With x from the rear wall and y, z from the lead screw's axis in the seam, the lower half of a bed actuator's IP54 case holds a clevis (21.2 mm neck at x 0, 30 mm flats to x 11.5, 37 mm cup to x 33), a 53 mm wheel at x 43, a 37×12 mm bearing from x 70 to 82, a 33 mm sliding tube from x 112 with 44 mm springs around x 200, a 4.3×30 mm slot at x 254 and a seal at x 295. Beside them lie a 66×54 mm motor (x 43, z 31) with a 4 mm plate at y −38, a 44×46 mm board (x 110, y −37), a brake-spring hook (x 56, y −22, z −15) and a 6.1 mm cable from y −122 above the motor leads. Nine 4.2 mm screws, each with a 4.5×1.5 mm O-ring round it against water from its well, join the halves. The motor thrusts 390 N along y, the slot 290 N sideways; 20,000 a year.

Thrust and slot force are moderate, and the many seats would be costly to machine, so this half is injection moulded in PA6-GF30 with 3.5 mm walls. Most seats are notches in upright ribs, mostly 2.6 mm thick, that draw straight out of the mould. Two ribs 4.3 mm apart trap the motor plate, and webs between the cradles stiffen them against the 390 N.

A 4 mm wide, 16 mm long key stands in the tube's slot. It stops rotation and leaves 7 mm of travel each way.

Nine screws enter through wells from below. Four wells rise as towers 33 mm above the seam, so that the deep upper half needs only short bosses. Rims on two towers set the halves to each other.

A groove 1.9 mm wide and 1.35 mm deep takes a 2 mm sealing cord. Two combs hold the cable above the motor leads, and a saddle with two screw bosses takes a cord clamp, so a pull on the cable stops there.

The part in CadQuery (millimetres):

```python
"""Lower housing."""

import cadquery as cq
from math import asin, atan2, copysign, cos, degrees, pi, radians, sqrt, tan

LENGTH, FAR_Y, HALF_H, HUMP_H = 292, 35, 29, 62
LEG_W, LEG_Y = 89, -152
CURVE_Y, CURVE_X = -75, 31
BEVEL_Y, FLANK_X, FLANK_Y, NOSE_Y = -54, 112, -44, -32
EDGE_R, DRAFT = 4, 2
NOSE_D, NOSE_L = 50, 10
RECESS_AT, RECESS_L, RECESS_H, RECESS_DEEP = 50, 46, 32, 2.5
WALL, RIB, SPRING_RIB, RIB_DRAFT = 3.5, 2.6, 3.2, 0.5
COLLAR_D, COLLAR_X = 46, -2
GROOVE_W = 1.9
GROOVE_H = 1.35
REGISTER_H = 1.5
BOSS_D, PILOT_D, TOWER_D, WELL_D, CLEAR_D, SEAT_T, TOWER_H = 9.6, 3.5, 12.6, 8.6, 4.6, 4, HUMP_H - HALF_H
GLAND_D = 7.8
GLAND_H = 1.2
TUBE_RIBS, BOSS_Y, CORNER_BOSS = (141, 279), 22, (88.5, -45.5)
END_TOWERS, END_TOWER_Y, REAR_TOWER, FAR_TOWER = (14, 70), -138, (18, -25.3), (59, 23)
TOWERS = [*[(x, END_TOWER_Y) for x in END_TOWERS], REAR_TOWER, FAR_TOWER]
BOSSES = [(x, y, 0) for x in TUBE_RIBS for y in (-BOSS_Y, BOSS_Y)] + [(*CORNER_BOSS, 0)] + [(x, y, TOWER_H) for x, y in TOWERS]
BEARING_RIB_Y, WEBS, CLEVIS_WEB_L = 14, (5, 17), 22
HEEL_RIB_X, TAIL_RIB_X, TAIL_RIB_Y, TAIL_RIB_L = 9, 27.5, 2, 55
CRADLE_PITCH, CRADLE_W, CRADLE_H, CAGE_RELIEF = 30, 60, 12, 48
CABLE_Y = -122
GROMMET_D = 9
FLANK = cq.Location((FLANK_X, FLANK_Y, 0), (0, 0, 1), degrees(atan2(NOSE_Y - FLANK_Y, LENGTH - FLANK_X))) * cq.Location((RECESS_AT, 0, 0))
MODULE = 1.75
TEETH = 28
WORM_D = 12.5
CENTRES = 31
LEAD_ANGLE = degrees(asin(MODULE / WORM_D))
WORM_LEAD = pi * MODULE / cos(radians(LEAD_ANGLE))
WHEEL_D = TEETH * WORM_LEAD / pi
WHEEL_TIP = WHEEL_D + 2 * MODULE
WHEEL_X, WHEEL_W = 43, 14
MOTOR_D = 66
MOTOR_H = 54
MOTOR_L = 90
MOTOR_Y = -40
PLATE_T = 4
DRUM_D = 27
BRAKE_X = 53
BRAKE_WIRE = 2
TANG_L = 22
HOOK_R = 3.2
ANCHOR_L = 13
BRAKE_R = (DRUM_D + BRAKE_WIRE) / 2
ANCHOR = (BRAKE_X + HOOK_R, -TANG_L, -BRAKE_R - BRAKE_WIRE / 2)
TUBE_D = 33
TUBE_END = 373
TUBE_X = 112
KEY_X, KEY_L, KEY_W, KEY_R = 254, 16, 4, 14.9
RING_X = 200
RING_T = 1.5
RING_D = 38.5
SPRING_D = 44
SPRING_L = 32
END_LEAD_IN, MIDDLE_LEAD_IN, LEAD_IN_H = 2.3, 0.35, 8  # ramps on the chambers' walls, which take the springs at their free length
SEAL_X = 295
SEAL_GROOVE = 38.7
CHAMBER = SPRING_L + RING_T / 2
ROD_D = 25
NECK_D = 21.2
NECK_L = 4.5
HEEL_L = 9
HEEL_FLATS = 30
CUP_D = 37
END_PLAY = 0.5
BEARING_X = 70
MAIN = (12, 37, 12)
HUB_X = WHEEL_X - WHEEL_W / 2
BOARD_X, BOARD_L, BOARD_H, BOARD_T = 110, 44, 46, 1.6
RAIL_T, RAIL_W = 4.4, 9  # slotted uprights for the board's ends
SWITCH = (27.8, 10.3, 15.9)
SWITCH_Z = 5.3
LEVER_W = 4
LEVER_UP = 3.5
BOARD_Y = -sqrt((TUBE_D / 2) ** 2 - (SWITCH_Z - LEVER_W / 2) ** 2) - LEVER_UP - SWITCH[2] - BOARD_T
LANE_X, CABLE_Z, PAIR_Z, CABLE_SLOT, PAIR_SLOT, FUNNEL = 78, -6, -17, 5.7, 4.6, 1.5
COMB_W = 17
COMB_T = 2.2
CLAMP, CLAMP_PITCH, CLAMP_W, CLAMP_T, CLAMP_BORE, CLAMP_LUG = (WHEEL_X, CABLE_Y, CABLE_Z), 18, 9, 3, 5.3, 2
CLAMP_HOLES = [way * CLAMP_PITCH / 2 for way in (-1, 1)]
FORK_Z, FORK_TURN, FORK_OUT, FORK_W, FORK_H = -20, -55, 10.5, 10, 8  # on a tower, it holds the pair where its wires part
FORK = cq.Location((END_TOWERS[1], END_TOWER_Y, FORK_Z), (0, 0, 1), FORK_TURN) * cq.Location((-FORK_OUT, 0, 0))
TUBE_HOLE, NECK_HOLE, GROMMET_HOLE = TUBE_D + 0.3, NECK_D + 0.2, GROMMET_D - 0.4


def placed(place, body):
    return cq.Workplane(obj=body.val().moved(place))


def joined(bodies):
    whole, *others = bodies
    for body in others:
        whole = whole.union(body)
    return whole


def turned(*outline):
    """A body of revolution about Z from (diameter, z) corners."""
    return cq.Workplane("XZ").polyline([(d / 2, z) for d, z in outline]).close().revolve(360, (0, 0, 0), (0, 1, 0))


def rib(x, y, size_x, size_y, tip, root):
    """A drafted wall about (x, y); its sizes hold at its tip."""
    grow = 2 * (tip - root) * tan(radians(RIB_DRAFT))
    return cq.Workplane("XY", origin=(x, y, root)).rect(size_x + grow, size_y + grow).extrude(tip - root, taper=RIB_DRAFT)


def brace(x, y, width, start, end, tip, root):
    """A rib from the boss at (x, y) toward the wall beside it."""
    return rib(x, y + copysign(start + end, y) / 2, width, end - start, tip, root)


def post(x, y, d, tip, root, draft=RIB_DRAFT):
    """A drafted round; its diameter holds at its tip."""
    root_d = d + 2 * abs(root - tip) * tan(radians(draft))
    return turned((0, tip), (d, tip), (root_d, root), (0, root)).translate((x, y, 0))


def plans():
    """The motor leg and the long leg at the seam."""
    curve_r = (CURVE_X ** 2 + (FAR_Y - CURVE_Y) ** 2) / (2 * CURVE_X)
    half_turn = asin((FAR_Y - CURVE_Y) / curve_r) / 2
    middle = (curve_r * (1 - cos(half_turn)), CURVE_Y + sqrt(1 - cos(half_turn) ** 2) * curve_r)
    motor_leg = (
        cq.Workplane("XY")
        .moveTo(0, CURVE_Y)
        .lineTo(0, LEG_Y)
        .lineTo(LEG_W, LEG_Y)
        .lineTo(LEG_W, FAR_Y)
        .lineTo(CURVE_X, FAR_Y)
        .threePointArc(middle, (0, CURVE_Y))
        .close()
    )
    root_x, root_y = 2 * LEG_W - FLANK_X, 2 * BEVEL_Y - FLANK_Y
    long_leg = (
        cq.Workplane("XY")
        .polyline([(root_x, root_y), (FLANK_X, FLANK_Y), (LENGTH, NOSE_Y), (LENGTH, FAR_Y), (root_x, FAR_Y)])
        .close()
    )
    return motor_leg, long_leg


def envelope(inset=0):
    """The solid form of the lower half, set in from its outside by inset."""
    legs = []
    for plan in plans():
        if inset:
            plan = plan.offset2D(-inset, "intersection")
        legs.append(plan.extrude(HALF_H - inset, taper=DRAFT))
    form = joined(legs).edges("not <Z").fillet(max(EDGE_R - inset, 1))
    rear = COLLAR_X + inset / WALL * (NECK_L - 0.2)
    ends = turned((0, rear), (ROD_D, rear), (COLLAR_D - 2 * inset, rear + 0.4), (COLLAR_D - 2 * inset, CURVE_X), (0, CURVE_X))
    if not inset:
        nose = turned((0, LENGTH - WALL), (NOSE_D, LENGTH - WALL), (NOSE_D, LENGTH + NOSE_L - 0.5), (0, LENGTH + NOSE_L + 1))
        ends = ends.union(nose.edges("%CIRCLE").edges(">Z").fillet(1.5))
    return (
        form.union(ends.rotate((0, 0, 0), (0, 1, 0), 90))
        .intersect(cq.Workplane("XY").box(3 * LENGTH, 3 * LENGTH, 2 * HALF_H, centered=(True, True, False)))
        .mirror("XY")
    )


def recess(outside=1):
    """The shallow pocket in the long leg's flank."""
    depth = RECESS_DEEP + outside
    grow = depth * tan(radians(3))
    bottom = cq.Sketch().rect(RECESS_L, RECESS_H).vertices().fillet(2)
    mouth = cq.Sketch().rect(RECESS_L + 2 * grow, RECESS_H + 2 * grow).vertices().fillet(2 + grow)
    pocket = (
        cq.Workplane("XZ", origin=(0, RECESS_DEEP, 0))
        .placeSketch(bottom, mouth.moved(cq.Location((0, 0, depth))))
        .loft()
    )
    return placed(FLANK, pocket)


def seam():
    """Three strips along the middle of the rim, from seal to seal at nose, clevis and grommet."""
    outline = (
        joined([plan.extrude(-1) for plan in plans()])
        .edges("|Z")
        .filter(lambda e: abs(e.Center().y - CURVE_Y) > 1)
        .fillet(EDGE_R)
        .union(cq.Workplane("XY").center((COLLAR_X + LENGTH) / 2, 0).rect(LENGTH - COLLAR_X - 1, COLLAR_D).extrude(-1))
        .union(cq.Workplane("XY").center(SEAL_X + WALL / 2 - NOSE_L / 2, 0).rect(NOSE_L, NOSE_D).extrude(-1))
        .cut(placed(FLANK, cq.Workplane("XY").rect(RECESS_L, 2 * RECESS_DEEP).extrude(-1)))
    )
    rim = outline.faces(">Z").wires().val()
    sides = rim.offset2D((GROOVE_W - WALL) / 2) + rim.offset2D((-GROOVE_W - WALL) / 2)
    strips = cq.Workplane("XY").newObject(sides).toPending().extrude(-GROOVE_H)
    for x, y, opening in ((SEAL_X, 0, SEAL_GROOVE), (0, 0, NECK_HOLE), (0, CABLE_Y, GROMMET_HOLE)):
        strips = strips.cut(cq.Workplane("XY").center(x, y).rect(4 * WALL, opening - 1.4).extrude(2 * GROOVE_H, both=True))
    return strips


def motor_can(play=0):
    """A round can with two flats."""
    can = turned((0, 0), (MOTOR_D + play, 0), (MOTOR_D + play, 3 - MOTOR_L), (MOTOR_D - 6, -MOTOR_L), (0, -MOTOR_L))
    return can.intersect(cq.Workplane("XY").box(2 * MOTOR_D, MOTOR_H + play, 3 * MOTOR_L))


def spring_lead_ins():
    return (
        cq.Workplane("XZ")
        .polyline([(RING_T / 2 - MIDDLE_LEAD_IN, 0), (RING_T / 2, -LEAD_IN_H / 4), (CHAMBER, -LEAD_IN_H), (CHAMBER + END_LEAD_IN, 0),
                   (CHAMBER, LEAD_IN_H), (RING_T / 2, LEAD_IN_H / 4)])
        .close()
        .extrude(SPRING_D / 2 + 2, both=True)
        .mirror("YZ", union=True)
        .translate((RING_X, 0, 0))
    )


def board_room():
    """Close at the board's top and bottom, with a funnel at the seam."""
    return (
        cq.Workplane("XY")
        .rect(BOARD_L + 1.8, BOARD_T + 2.6)
        .workplane(offset=3)
        .rect(BOARD_L + 0.7, BOARD_T + 0.6)
        .workplane(offset=BOARD_H / 2 + 0.2 - 3)
        .rect(BOARD_L + 0.3, BOARD_T + 0.2)
        .loft(ruled=True)
        .mirror("XY", union=True)
        .translate((BOARD_X, BOARD_Y + BOARD_T / 2 + 0.1, 0))
    )


def seats():
    """What ribs and floor leave free for clevis, wheel, bearing, tube, springs, seal, motor, board and grommet."""
    tube, spring, ring, shoulder, cup = TUBE_HOLE, SPRING_D + 2, RING_D + 1, MAIN[1] - 7, CUP_D + 0.1
    steps = [(NECK_HOLE, COLLAR_X - 1, COLLAR_X + NECK_L), (cup, COLLAR_X + NECK_L + HEEL_L - END_PLAY, HUB_X),
             (WHEEL_TIP + 1.4, HUB_X - 1, HUB_X + WHEEL_W + 1.2),
             (shoulder, BEARING_X - 2 * RIB, LEG_W + 1), (MAIN[1], BEARING_X - END_PLAY, BEARING_X + MAIN[2] + END_PLAY),
             (tube, TUBE_X, TUBE_END), (ring, RING_X - RING_T, RING_X + RING_T),
             (spring, RING_X - CHAMBER, RING_X - RING_T / 2), (spring, RING_X + RING_T / 2, RING_X + CHAMBER),
             (SEAL_GROOVE, SEAL_X - 2.3, SEAL_X + 2.3)]
    rooms = [cq.Workplane("YZ", origin=(a, 0, 0)).circle(d / 2).extrude(b - a) for d, a, b in steps]
    heel = (
        cq.Workplane("YZ", origin=(COLLAR_X + NECK_L - 0.2, 0, 0))
        .circle(cup / 2)
        .extrude(HEEL_L)
        .intersect(cq.Workplane("XY").box(2 * CUP_D, 2 * CUP_D, HEEL_FLATS + 0.2))
    )
    motor = (
        motor_can(0.1)
        .union(cq.Workplane("XY").circle(CAGE_RELIEF / 2).extrude(2 * PLATE_T - 1))
        .rotate((0, 0, 0), (1, 0, 0), -90)
        .translate((WHEEL_X, MOTOR_Y + 1, CENTRES))
    )
    grommet = cq.Workplane("YZ", origin=(-1, CABLE_Y, 0)).circle(GROMMET_HOLE / 2).extrude(2 * WALL + 1)
    return rooms + [heel, spring_lead_ins(), board_room(), motor, grommet]


def housing_half(own_ribs, posts):
    """Shell and ribs that both halves share."""
    low, across = -HALF_H, 3 * FAR_Y
    ribs = list(own_ribs)
    # tube guides, spring chambers and gussets of the key
    ribs += [rib(x, 0, RIB, across, 0, low) for x in TUBE_RIBS]
    ribs += [rib(RING_X + way * (CHAMBER + SPRING_RIB / 2), 0, SPRING_RIB, across, 0, low) for way in (-1, 1)]
    ribs += [rib(RING_X, 0, RING_T, across, 0, low)]
    ribs += [rib(KEY_X + way * KEY_L / 4, 0, RIB, KEY_L, -(TUBE_D / 2 + 0.5), low) for way in (-1, 1)]
    # main bearing pocket
    middle, span = BEARING_X + MAIN[2] / 2, MAIN[2] + RIB
    ribs += [rib(middle + way * span / 2, BEARING_RIB_Y, RIB, 2 * FAR_Y, 0, low) for way in (-1, 1)]
    ribs += [rib(middle, way * y, span, RIB, 0, low) for y in WEBS for way in (-1, 1)]
    # pocket and cradle of the clevis
    ribs += [rib(COLLAR_X + 1 + CLEVIS_WEB_L / 2, way * WEBS[0], CLEVIS_WEB_L, RIB, 0, low) for way in (-1, 1)]
    ribs += [rib(HEEL_RIB_X, 0, RIB, COLLAR_D, 0, -COLLAR_D / 2)]
    ribs += [rib(TAIL_RIB_X, TAIL_RIB_Y, RIB, TAIL_RIB_L, 0, low)]
    # board rails and wall behind the recess
    ribs += [rib(BOARD_X + way * BOARD_L / 2, BOARD_Y - 0.5, RAIL_T, RAIL_W, 0, low) for way in (-1, 1)]
    ribs += [placed(FLANK, rib(0, 0, RECESS_L + 2 * WALL, 2 * (WALL + RECESS_DEEP), 0, low))]

    key_h = HALF_H - 1 - KEY_R
    grow = 2 * key_h * tan(radians(RIB_DRAFT))
    key = (  # key for the tube
        cq.Workplane("XY", origin=(KEY_X, 0, -KEY_R))
        .slot2D(KEY_L, KEY_W)
        .workplane(offset=-key_h)
        .slot2D(KEY_L + grow, KEY_W + grow)
        .loft()
    )
    return (
        joined(ribs)
        .intersect(envelope(WALL / 2))
        .union(envelope().cut(envelope(WALL)))
        .union(joined(posts))
        .cut(joined(seats() + [recess()]))
        .union(key)
    )


CRADLES = (MOTOR_Y + PLATE_T + RIB / 2 + 0.15, MOTOR_Y - RIB / 2 - 0.15, MOTOR_Y - CRADLE_PITCH, MOTOR_Y - 2 * CRADLE_PITCH)
COMBS = CRADLES[1:3]  # two cradles go on across the lane


def screw_wells():
    return [post(x, y, WELL_D, z - SEAT_T, -HALF_H - 1) for x, y, z in BOSSES]


def wire_slot(width, top):
    """A notch across a rib, a little narrower than the leads that lie along Y in it, with a funnel at the rib's top."""
    half, neck = width / 2, top - FUNNEL
    wide = half + neck * tan(radians(RIB_DRAFT))
    mouth = wide + FUNNEL / 2
    return (
        cq.Workplane("XZ")
        .polyline([(-half, 0), (half, 0), (wide, neck), (mouth, top), (-mouth, top), (-wide, neck)])
        .close()
        .extrude(RIB / 2 + 0.5, both=True)
        .union(cq.Workplane("XZ").circle(half).extrude(RIB / 2 + 0.5, both=True))
    )


def clamp_saddle(floor):
    """Two bosses, a notched web that bites the jacket, and gussets whose tips locate the cord clamp."""
    across = CLAMP_W + 2 * CLAMP_LUG
    saddle = rib(0, 0, RIB, CLAMP_PITCH + across, CLAMP_LUG, floor)
    for y in CLAMP_HOLES:
        saddle = (
            saddle.union(post(0, y, CLAMP_W, 0, floor))
            .union(rib(0, y, across, RIB, CLAMP_LUG, floor))
            .cut(post(0, y, PILOT_D - 0.1, 0, floor, -RIB_DRAFT))
        )
    width = CLAMP_W + 0.3
    grow = 2 * CLAMP_T * tan(radians(10))
    clamp = (
        cq.Workplane("XY")
        .slot2D(CLAMP_PITCH + width, width, 90)
        .workplane(offset=CLAMP_T)
        .slot2D(CLAMP_PITCH + width + grow, width + grow, 90)
        .loft()
    )
    return saddle.cut(clamp).cut(cq.Workplane("YZ").circle(CLAMP_BORE / 2).extrude(across, both=True))


floor = 1 - HALF_H
anchor = [post(0, 0, WELL_D, 0, -HALF_H).translate(ANCHOR)]  # for the brake spring's hook
cradles = [rib(WHEEL_X, y, CRADLE_W, RIB, CRADLE_H, floor) for y in CRADLES]
cradles += [rib(WHEEL_X + way * CRADLE_W / 4, MOTOR_Y + (PLATE_T - CRADLE_PITCH) / 2, RIB, CRADLE_PITCH + PLATE_T + 2, CENTRES - MOTOR_H / 2 - 0.2, floor)
            for way in (-1, 1)]  # webs that take the worm's thrust
braces = [rib(FAR_TOWER[0] + 7.5, FAR_TOWER[1], 4, RIB, 0, floor), rib(REAR_TOWER[0] + 7.5, REAR_TOWER[1] + 1.5, 4, RIB, 0, floor),
          brace(*REAR_TOWER, 6, 5.5, 9.5, 0, floor), brace(TUBE_RIBS[1], -BOSS_Y, 7, 5, 9, 0, floor),
          *[brace(x, END_TOWER_Y, RIB, 5.5, 12.5, 0, floor) for x in END_TOWERS]]
combs = [rib(LANE_X, y, COMB_W, COMB_T, 0, floor) for y in COMBS] + [placed(FORK, rib(0, 0, FORK_W, RIB, FORK_H, floor - FORK_Z))]
clamp = clamp_saddle(floor - CABLE_Z).translate(CLAMP)
lower = housing_half(anchor + braces + combs + [clamp], cradles + [post(x, y, TOWER_D, z, floor) for x, y, z in BOSSES])

slots = [wire_slot(width, -z).translate((LANE_X, y, z)) for width, z in ((CABLE_SLOT, CABLE_Z), (PAIR_SLOT, PAIR_Z)) for y in COMBS]
slots += [placed(FORK, wire_slot(PAIR_SLOT, FORK_H))]
holes = [*screw_wells(), post(0, 0, PILOT_D - 0.1, 0, BRAKE_WIRE - ANCHOR_L - 0.5, -RIB_DRAFT).translate(ANCHOR)]
holes += [post(x, y, CLEAR_D, z - SEAT_T, z) for x, y, z in BOSSES]
holes += [post(x, y, GLAND_D, z - GLAND_H, z) for x, y, z in BOSSES]
lower = lower.cut(joined(slots)).cut(joined(holes))

registers = (  # rims that set the halves to each other
    cq.Workplane("XY", origin=(0, 0, TOWER_H))
    .pushPoints([REAR_TOWER, FAR_TOWER])
    .circle(TOWER_D / 2)
    .circle((BOSS_D + 0.3) / 2)
    .extrude(REGISTER_H)
)
lower = lower.union(registers).cut(seam())

result = lower
```
